- Top closure of a drone's two-blade folding rotor. It holds the upper ends of the blade bolts.
- Datum: the rotor axis, on the tops of two posts that carry this part. They reach from x 11 to 20 on each side and are 36 mm wide.
- Four M4 screws pass down through the posts at x ±15.5, y ±11; heads 7.6 mm across.
- Blade bolts: M8 at x ±40, heads 14 mm across. Each clamps a 14 mm bush against the underside. Blade eyes are 36 mm across.
- At full speed this part takes half of each blade's 5.5 kN outward pull, and up to 220 N of lift at each bolt.
- Spins at 2,977 rpm in spray mist, so it must be light and hold no liquid.
- 1,600 a year.

Lift pushes each end up, 20 mm beyond its post, while the blades pull the plate lengthwise. A flat 4 mm plate is strong enough but springy. Ribs 2.5 mm wide and 3 mm high along both long edges raise its second moment from 192 to 370 mm⁴, so it bends about half as much for 15 mm² more section. The stress beside the post is 220 x 20 / 79 mm³ = 56 MPa. The pull adds 2,750 / 123 mm² = 22 MPa at the M4 holes. Both suit 7075.

The ribs leave a 31 mm channel, wide enough for the 14 mm bolt heads and a key. The channel is open at both ends, so liquid is thrown out. The outline is a 36 mm wide slot shape with round ends on the bolts, which covers the blade eyes and no more. The M8 holes are 8.1 mm, close enough to steady the bolts' upper ends. The plate is milled, since the ribs rule out plain sheet.

CAD program (FreeCAD, mm):

```python
"""Hub plate. The screw heads lie between two ribs."""

import FreeCAD as App
import Part
from FreeCAD import Vector

CLEAR = {3: 3.4, 4: 4.5, 5: 5.5, 6: 6.6}


def grid(xs, ys, z):
    return [Vector(x, y, z) for x in xs for y in ys]


def either(size):
    return (size, -size)


BLADE_PIVOT = 40
HUB_W = 36
HUB_HOLES = (15.5, 11)
HUB_PLATE_T = 4
HUB_RIB_W, HUB_RIB_H = 2.5, 3
HUB_PLATE_HOLES = [(grid(either(HUB_HOLES[0]), either(HUB_HOLES[1]), 0), CLEAR[4]),
                   (grid(either(BLADE_PIVOT), [0], 0), 8.1)]


def block(x0, x1, y0, y1, z0, z1):
    return Part.makeBox(x1 - x0, y1 - y0, z1 - z0, Vector(x0, y0, z0))


def slot(length, width):
    x, r = length / 2, width / 2
    return Part.Wire([
        Part.LineSegment(Vector(-x, -r, 0), Vector(x, -r, 0)).toShape(),
        Part.Arc(Vector(x, -r, 0), Vector(x + r, 0, 0), Vector(x, r, 0)).toShape(),
        Part.LineSegment(Vector(x, r, 0), Vector(-x, r, 0)).toShape(),
        Part.Arc(Vector(-x, r, 0), Vector(-x - r, 0, 0), Vector(-x, -r, 0)).toShape(),
    ])


part = Part.Face(slot(2 * BLADE_PIVOT, HUB_W)).extrude(Vector(0, 0, HUB_PLATE_T + HUB_RIB_H))
inner = HUB_W / 2 - HUB_RIB_W
part = part.cut(block(-BLADE_PIVOT - HUB_W, BLADE_PIVOT + HUB_W, -inner, inner,
                      HUB_PLATE_T, HUB_PLATE_T + HUB_RIB_H))
for points, d in HUB_PLATE_HOLES:
    for p in points:
        part = part.cut(Part.makeCylinder(d / 2, HUB_PLATE_T, p))

result = part.removeSplitter()
Part.show(result)
```
